- Job: holds one drive wheel and its gear motor, and lets the wheel rise and drop by 5.5° about a pivot. 100 a year.
- Datum: wheel axle; x forward, y up, mm.
- Pivot: a steel boss, 24 across and 52 long, to be joined in at (222, 1.5).
- Stop: a fixed 12 pin at (182, 1.5) must end the travel both ways.
- Spring: 36 outside, 27 inside, standing at (122, 3.5); 470 N level, 613 N with the wheel up.
- Motor: face 76 wide, from y -26 to 60; spigot 40 across; M6 threads at (±28, ±17).
- The wheel's inner face runs 16.5 from the motor's face; M6 heads, 3.3 high, must fit between.
- Wheel load up to 314 N; the tyre drags sideways with 0.6 of that.
- With the arm level, keep 30 above the floor; the axle is at 62.5.

Sideways drag decides the thickness. It is 0.6 x 314 = 188 N, and at the stop pin, 182 from the axle, it bends the plate flatwise with 34 Nm. The window there leaves 36 - 19.7 = 16.3 of height. At 12 thick that gives 88 MPa, against a yield of 235; at 6 thick it would be about 350. Twelve also leaves 1.2 between the screw heads and the wheel.

So the arm is one flat profile, laser-cut from S235, which takes the boss's weld. The window is reamed to 19.7, since a 12 pin 40 from the pivot needs 2 x 40 x sin 5.5° = 7.7 of play.

A tab 21 wide and 12 high stands up inside the spring and keeps it in place. The lower edge follows the gearbox at -26, which is 36.5 above the floor. A 40.5 hole takes the motor's spigot and clears the shaft.

CAD program (build123d, mm):

```python
"""Swing arm."""

import math
from build123d import *

WHEEL_D = 125
AXLE_Y = -37
AXLE_Z = WHEEL_D / 2
SWING_T = 12
SWING_PIVOT = (185, 64)
SWING_STOP = 40
SWING_TRAVEL = 5.5
SWING_PIN = 12
SWING_EYE_R = 18
SWING_BOSS = (24, 52)
SPRING_Y, SPRING_Z, SPRING = 85, (66, 152), (36, 4.5)
GEARBOX = (76, 80)
GEARBOX_LOW = 26
MOTOR_BOLT = (28, 17)
CLEAR = {2.5: 2.9, 3: 3.4, 4: 4.5, 5: 5.5, 6: 6.6, 8: 9, 10: 11, 12: 13}
CUT, CENTRE = Mode.SUBTRACT, ((0, 0),)
ON_END = (Align.CENTER, Align.CENTER, Align.MIN)


def corners(x, y):
    return [(x, y), (-x, y), (-x, -y), (x, -y)]


def rod(d, z0, z1, at=CENTRE, on=Plane.XY, mode=Mode.ADD):
    with Locations(*[on.location * Pos(x, y, min(z0, z1)) for x, y in at]):
        Cylinder(d / 2, abs(z1 - z0), align=ON_END, mode=mode)


def bore(d, z0, z1, at=CENTRE, on=Plane.XY):
    rod(d, z0, z1, at, on, CUT)


def outline(points, plane=Plane.XY):
    """A face from corners (x, y) or (x, y, radius)."""
    with BuildSketch(plane) as sketch:
        Polygon(*[p[:2] for p in points], align=None)
        for x, y, radius in (p for p in points if len(p) == 3 and p[2]):
            fillet(sketch.vertices().sort_by_distance((x, y, 0))[0], radius)
    return sketch.sketch


def prism(points, z0, z1, on=Plane.XY, mode=Mode.ADD):
    extrude(outline(points, on.offset(z0)), z1 - z0, dir=on.z_dir, mode=mode)


def one(builder):
    """The builder's single solid."""
    return builder.part.solid()


MOTOR_BOLTS = corners(*MOTOR_BOLT)
SWING_EYE = (SWING_PIVOT[0] - AXLE_Y, SWING_PIVOT[1] - AXLE_Z)
SWING_WINDOW = round(SWING_PIN + 2 * SWING_STOP * math.sin(math.radians(SWING_TRAVEL)), 1)

(ex, ey), sx, sy, r = SWING_EYE, SPRING_Y - AXLE_Y, SPRING_Z[0] - AXLE_Z, SWING_EYE_R
tab, seat, pad, window = SPRING[0] / 2 - SPRING[1] - 3, SPRING[0] / 2 + 5, GEARBOX[0] / 2, ex - SWING_STOP
with BuildPart() as arm:
    prism([(-pad, -GEARBOX_LOW, 8), (sx + seat, -GEARBOX_LOW, 60), (window, ey - r, 60), (ex + r, ey - r, r - 1), (ex + r, ey + r, r - 1), (window - 12, ey + r, 12), (sx + seat, sy, 3),
           (sx + tab, sy), (sx + tab, sy + 12, 3), (sx - tab, sy + 12, 3), (sx - tab, sy), (sx - seat, sy, 3), (pad, GEARBOX_LOW + 2, 20), (-pad, GEARBOX_LOW + 2, 8)], 0, SWING_T)
    bore(40.5, 0, SWING_T)
    bore(CLEAR[6], 0, SWING_T, MOTOR_BOLTS)
    bore(SWING_BOSS[0] + 0.2, 0, SWING_T, [SWING_EYE])
    bore(SWING_WINDOW, 0, SWING_T, [(window, ey)])

result = one(arm)
```
